Connect the turning ring of a robot joint's gear to the next link, taking the ring's face as zero and positive towards the link. The ring is Ø84.96 with twelve M4 screw holes on a 77 mm circle, from 15°; the link's Ø128 shoulder lies at 20 mm, and its hollow spigot, Ø107.98 outside and Ø96 inside, reaches back 10.7 mm with twelve radial M4 threads 5.5 mm from the shoulder, from 15°, a 3 mm pin at radius 58.5 mm, 0°, that stands 4.5 mm out of the shoulder, and a 1 mm O-ring. A 112 × 120 × 5 mm seal spans 0.2 to 5.2 mm, flush with the fixed Ø128 housing, a 26 × 34 × 4 mm seal runs on a motor shaft that ends at 2.2 mm, a bonded Ø21.97 cable tube passes through, and a rubber band 13 mm wide and 2.25 mm thick covers the link's screws and may stand 0.75 mm proud; torque reaches 252 N m when the brake slips, and 1,000 are needed yearly.

All the interfaces are round and share one axis, so I turn the part from 7075-T6 and drill it. Hard anodising gives the Ø112 land a wearing surface for the seal lip.

A 7 mm web joins gear and link. A 1.5 mm deep Ø85 recess centres the gear ring, and twelve M4 screws pull the web onto it. At 252 N m each carries 252 / 0.0385 / 12 = 545 N sideways. Their heads lie in an Ø93 pocket and the spigot's hollow.

The link side is an Ø108 socket, 11 mm deep, with an 8.5 mm wall for countersunk screws. At 3 N m, twelve M4 hold 12 × 3,750 × 0.15 × 0.054 = 365 N m by friction.

A 1 mm rim of Ø128 keeps the rubber band away from the 0.8 mm running gap. The centre has an Ø34 seal seat, 3 mm deep, and an Ø22 hole for the cable tube.

CAD program (build123d, mm):

```python
"""Large output flange. The gear ring's face lies at z = -80, and the link lies towards -Z."""

import math
from types import SimpleNamespace as Sizes
from build123d import *

PITCH = {2: 0.4, 2.5: 0.45, 3: 0.5, 4: 0.7, 6: 1, 8: 1, 20: 1.5, 120: 1}
CLEARANCE = {2.5: 2.9, 3: 3.4, 4: 4.5, 6: 6.6, 8: 9}
SUNK_HEAD = {3: 6.72, 4: 8.96}  # ISO 10642
LEAD_IN = 0.5
BAND_THICK = 1.5
BAND_RIM = 1
RUNNING_GAP = 0.8
HEAD_SINK = 0.25
BOARD = 1.6
LARGE_JOINT = Sizes(outside=128, band=13, d=108, depth=11, bore=96, shoulder=7.5, screw=4, length=14, count=12, row=5.5, pin=3, pin_length=10, pin_r=58.5)
WRIST_JOINT = Sizes(outside=94, band=10, d=80, depth=8.5, bore=70, shoulder=6, screw=3, length=10, count=8, row=4.5, pin=2, pin_length=8, pin_r=43)
JOINT_GROOVE = (0.72, 1.4)
LARGE = Sizes(
    name="Large", joint=LARGE_JOINT, r=64, wall=4, out=100, branch=65, top=67, dome=35,
    seam=[(32, 32), (40.5, 44), (44, 57), (45.5, 75)], seam_lean=0.08, seam_blend=25,
    cap_screw=3, cap_r=52, cap_angles=(90, 180, 270), cap_pillar=70,
    land=112, seal=(120, 5), inner_seal=(26, 34), web=7, web_pocket=93,
    gear=25, gear_d=110, race_circle=102, race_split=90, race_wide=17, spline_d=85, spline_circle=77, spline_z=-80, spline_wide=10,
    cup_d=63, brim=3, gear_screw=4, gear_count=12, race_screw=35, spline_screw=25, gear_pin=(3, 20), gear_pin_angle=60, cam_pocket=40, clip=(27.6, 1.5, 3.4),
    plate=3, plate_screw=6, flange=4, collar=11, can_d=91, stator_d=85, stator_bore=54, stack=24, winding=4, rotor_bore=34,
    bearings=("6806", "6806"), journal=30, bearing_d=42, rear_d=42, rear_wide=7, preload=140, waves=5, spring_thick=0.5, shaft_seal=(40, 5), shaft_bore=25, nose_bore=23, tube_d=22, tube_bore=20,
    brake_d=70, brake_high=16, brake_r=30, brake_screw=20, small_screw=3,
    pillar_r=39, pillars=(22, 8), code_d=(54, 42), code_bearing=32, lead_r=38.5, lead_hole=5.5, board_d=94, board_flat=40,
    power_d=2, bus_d=3, motor_d=2, lanes=dict(bus=-3, minus=0.6, plus=3.4), grommet=13, post_r=39, tie_z=17, motor_plug="MR30", motor_drop=(-42, 14), brake_rise=49, head_socket=(-10, 38),
    sockets=dict(tube_power=(0, 28), branch_power=(25, -11), tube_bus=(0, -22), branch_bus=(24, 9), motor=(-35, 0), brake=(-11.5, -35), code=(-10, 42)),
    grams=dict(stator=400, rotor=130, brake=330), motor=1.8, rpm=3100, brake=2.5, rated=140, peak=204)
WRIST = Sizes(
    name="Wrist", joint=WRIST_JOINT, r=47, wall=3, out=75, branch=57, top=62, dome=38,
    seam=[(22, 22), (32, 34), (39.5, 47), (49, 68)], seam_lean=0.42, seam_blend=15,
    cap_screw=2.5, cap_r=33, cap_angles=(0, 180), cap_pillar=60,
    land=82, seal=(88, 4), inner_seal=(16, 22), web=5, web_pocket=None,
    gear=17, gear_d=80, race_circle=74, race_split=64, race_wide=16, spline_d=60, spline_circle=54, spline_z=-61.5, spline_wide=6.5,
    cup_d=43, brim=2.5, gear_screw=3, gear_count=8, race_screw=30, spline_screw=20, gear_pin=(2, 16), gear_pin_angle=90, cam_pocket=28, clip=(18, 1.2, 2.5),
    plate=2.5, plate_screw=5, flange=3, collar=8, can_d=60, stator_d=54, stator_bore=33, stack=17, winding=3.5, rotor_bore=24,
    bearings=("6804", "6704"), journal=20, bearing_d=32, rear_d=27, rear_wide=4, preload=40, waves=3, spring_thick=0.4, shaft_seal=(28, 4), shaft_bore=15, nose_bore=13, tube_d=12, tube_bore=10,
    brake_d=42, brake_high=12, brake_r=18.5, brake_screw=16, small_screw=2.5,
    pillar_r=24.5, pillars=(17, 8), code_d=(38, 28), code_bearing=21, lead_r=23.5, lead_hole=4, board_d=76, board_flat=29.5,
    power_d=1.6, bus_d=2.5, motor_d=1.3, lanes=dict(bus=-2.3, minus=0.5, plus=2.8), grommet=10, post_r=33, tie_z=10, motor_plug="Micro-Fit", motor_drop=(-31, 11), brake_rise=39.2, head_socket=(0, 24.5),
    sockets=dict(tube_power=(0, 21), branch_power=(12.5, -6.5), tube_bus=(0, -19), branch_bus=(20.5, 6), motor=(-24.5, 0), brake=(-8.5, -27), code=(0, 34)),
    grams=dict(stator=135, rotor=45, brake=60), motor=0.5, rpm=3100, brake=0.5, rated=34, peak=54)
BEARING_WIDE = 7
PILOT = 1.5
SPRING_GAP = 1.5
LAND_OVER = 1.7
INNER_SEAL_DEEP = 3
HUB_BACK = 5
CODE_WIDE = 3
HEAD_WIDE = 4
RIDE = 0.3
BRIDGE_RISE = 3
for s in (LARGE, WRIST):  # the stack of each module, from its output to its board
    s.front_z = -s.out + s.joint.band + BAND_RIM + RUNNING_GAP
    s.land_z = s.front_z + s.seal[1] + LAND_OVER
    s.waist_z = s.front_z + s.seal[1] + 2.5
    s.nose_z = s.spline_z - INNER_SEAL_DEEP + RUNNING_GAP
    s.clip_z = s.spline_z + 1 + HUB_BACK
    s.inner_z = s.spline_z + s.spline_wide
    s.outer_z = s.inner_z + PILOT
    s.brim_z = s.outer_z + s.race_wide
    s.plate_z = s.brim_z + s.brim
    s.flange_z = s.plate_z + s.plate
    s.seat_z = s.flange_z + s.flange
    s.collar_z = s.seat_z + s.collar
    s.front_bearing_z = s.flange_z + PILOT - BEARING_WIDE
    s.stack_z = s.flange_z + PILOT + 1.5 + s.winding
    s.rear_bearing_z = s.stack_z + s.stack + s.winding + 1
    s.spring_z = s.rear_bearing_z + s.rear_wide + SPRING_GAP
    s.rear_z = s.spring_z + 1
    s.head_z = s.rear_z + s.pillars[0]
    s.code_z = s.head_z - 1 - CODE_WIDE
    s.output_code_z = s.code_z + CODE_WIDE + HEAD_WIDE + 2 * RIDE
    s.board_z = s.head_z + BOARD + s.pillars[1]
    s.tube_end = s.board_z + BOARD + 1
    s.bridge_z = s.board_z + BOARD + BRIDGE_RISE
    s.boss_z = s.collar_z + s.cap_pillar
    s.drop_x = s.post_r + s.small_screw / 2 + 1 + s.bus_d / 2
Z = Vector(0, 0, 1)
FLIP = Rot(180, 0, 0)


def turned(profile):
    """A half section revolved about Z. A corner is (r, z), or (r, z, k): k rounds it, -k chamfers it."""
    with BuildPart() as part:
        with BuildSketch(Plane.XZ) as half:
            Polygon(*[corner[:2] for corner in profile], align=None)
            for r, z, k in (corner for corner in profile if len(corner) == 3):
                (fillet if k > 0 else chamfer)(half.vertices().sort_by_distance((r, z, 0))[0], abs(k))
        revolve(axis=Axis.Z)
    return part.part


def polar(r, angle, z=0):
    return Vector(r * math.cos(math.radians(angle)), r * math.sin(math.radians(angle)), z)


def spaced(count, start=0.5):
    return [360 / count * (k + start) for k in range(count)]


def axial(r, angles, z, facing=1):
    """Places on a bolt circle; the Z of each points out of the face."""
    return [Location(Plane(polar(r, a, z), x_dir=polar(1, a), z_dir=Z * facing)) for a in angles]


def radial(r, angles, z):
    return [Location(Plane(polar(r, a, z), x_dir=Z, z_dir=polar(1, a))) for a in angles]


def holes(kind, places, d, depth, through=False, sink=0, flat=False, lead=3):
    """A set of like holes. kind: drill, tap, ream or spot (a spot face); sink: the countersink's diameter; flat: drilled to a flat bottom; lead: pitches drilled beyond the thread."""
    core = {"tap": d - PITCH.get(d, 0), "ream": d - 0.1}.get(kind, d)
    drilled = depth + (0 if through else {"tap": lead * PITCH.get(d, 0), "ream": 0.7}.get(kind, 0))
    return Sizes(kind=kind, places=places, d=d, depth=depth, through=through, sink=sink, flat=flat, core=core, drilled=drilled)


def sink_holes(sets):
    """Cuts sets of holes into the part that is being built."""
    for h in sets:
        mouth = [(h.sink / 2 + 0.1, 0.1), (h.d / 2, (h.d - h.sink) / 2)] if h.sink else [(h.d / 2, 0.1)]
        core = [(h.core / 2, -h.depth), (h.core / 2, -h.drilled)] if h.drilled > h.depth else []
        with Locations(*h.places):
            add(turned([(0, 0.1), *mouth, (h.d / 2, -h.depth), *core, (0, -h.drilled)]), mode=Mode.SUBTRACT)


def seat_r(j):
    return j.outside / 2 - BAND_THICK


def socket_holes(j, at):
    seats = [at * p for p in radial(seat_r(j), spaced(j.count), j.row)]
    return [holes("drill", seats, CLEARANCE[j.screw], seat_r(j) - j.d / 2 + 0.3, through=True, sink=round(SUNK_HEAD[j.screw] + 2 * HEAD_SINK, 2)),
            holes("drill", [at * Pos(j.pin_r, 0, 0) * FLIP], j.pin + 0.2, j.pin_length / 2 + 0.5)]


def socket_mouth(j, z=0):
    """The room for the O-ring, which it squeezes by a quarter on the spigot."""
    r, floor = j.d / 2 + JOINT_GROOVE[0], z + JOINT_GROOVE[1]
    return [(j.d / 2, floor), (r, floor), (r, z, -0.3)]


def output_rim(s, edge=()):
    """From the socket's mouth round the band's seat and the rim to the end of the seal's land."""
    j, rim_z = s.joint, -s.out + s.joint.band
    return [*socket_mouth(j, -s.out), (seat_r(j), -s.out), (seat_r(j), rim_z), (j.outside / 2, rim_z, *edge), (j.outside / 2, rim_z + BAND_RIM, *edge), (s.land / 2, rim_z + BAND_RIM),
            (s.land / 2, s.land_z, -LEAD_IN)]


def inner_seal_seat(s):
    seal_r, seal_z = s.inner_seal[1] / 2, s.spline_z - INNER_SEAL_DEEP
    return [(seal_r, s.spline_z, -0.3), (seal_r, seal_z), (s.tube_d / 2, seal_z)]


def output_profile(s):
    j, floor, web_z = s.joint, -s.out + s.joint.depth, s.spline_z - s.web
    pocket = [(s.web_pocket / 2, web_z), (s.web_pocket / 2, floor)] if s.web_pocket else []
    return [(s.tube_d / 2, web_z, -0.3), *pocket, (j.d / 2, floor), *output_rim(s), (s.spline_d / 2, s.land_z, -0.3), (s.spline_d / 2, s.spline_z), *inner_seal_seat(s)]


def output_holes(s):
    return [holes("drill", axial(s.spline_circle / 2, spaced(s.gear_count), s.spline_z - s.web, -1), CLEARANCE[s.gear_screw], s.web, through=True), *socket_holes(s.joint, Pos(0, 0, -s.out))]


s = LARGE

with BuildPart() as part:
    add(turned(output_profile(s)))
    sink_holes(output_holes(s))

result = part.part
```
